The foot of a hardened gear pin, 1.494 mm in diameter, has to be anchored in a glass-filled nylon plate. The plate is 1.7 mm thick, with a through hole of 2.97 mm, countersunk 0.2 mm deep at the top, that opens onto a metal support at its underside, the datum. The pin is pressed in from above until it is flush with the datum, and must then stay put while gears turn on it and load its foot with up to 80 N sideways. The lowest gear's face runs 1.95 mm above the datum and must rub on this piece, not on the plate. Grease is present; 10,000 pieces cover a year.

Pressed straight into the nylon, the pin would bear on it with 80 / (1.494 × 1.7) = 31 MPa and could creep loose. A bush 3 mm in diameter lowers that to 80 / (3 × 1.3) = 21 MPa; its chamfer and the hole's countersink leave 1.3 mm of contact. Brass suits it: it turns cleanly from bar and makes a good rubbing face for a steel or aluminium gear.

The outside is 0.03 mm larger than the hole, for a press fit. It is knurled to grip the nylon, and measures 3 mm over the knurl, which the model leaves out. The bore is 1.48 mm, 0.014 mm under the pin, so the pin is held too. The wall between is 0.76 mm.

The length of 1.9 mm lets the bush stand on the metal support and rise 0.2 mm above the plate. The gear then has 0.05 mm of play at this face and never touches the nylon. A 0.2 mm chamfer on the lower edge leads the bush into its hole, and a 0.2 mm countersink on top leads in the pin.

The model, in CadQuery:

```python
"""Deck bush."""

import cadquery as cq

HIGH_SEAM_Z = 16.4
SMALL_LEAD_IN = 0.2
BUSH_D = 3
BUSH_PROUD = 0.2
DECK_BUSH_BORE = 1.48
HIGH_REBATE = 0.9
DECK_TOP_Z = 17.2
DECK_Z = HIGH_SEAM_Z - HIGH_REBATE
BUSH_LENGTH = DECK_TOP_Z + BUSH_PROUD - DECK_Z
bore = DECK_BUSH_BORE

bush = (
    cq.Workplane("XY")
    .circle(BUSH_D / 2)
    .extrude(BUSH_LENGTH)
    .faces("<Z")
    .edges()
    .chamfer(SMALL_LEAD_IN)
    .faces(">Z")
    .workplane()
    .cskHole(bore, bore + 2 * SMALL_LEAD_IN, 90)
)

result = bush
```
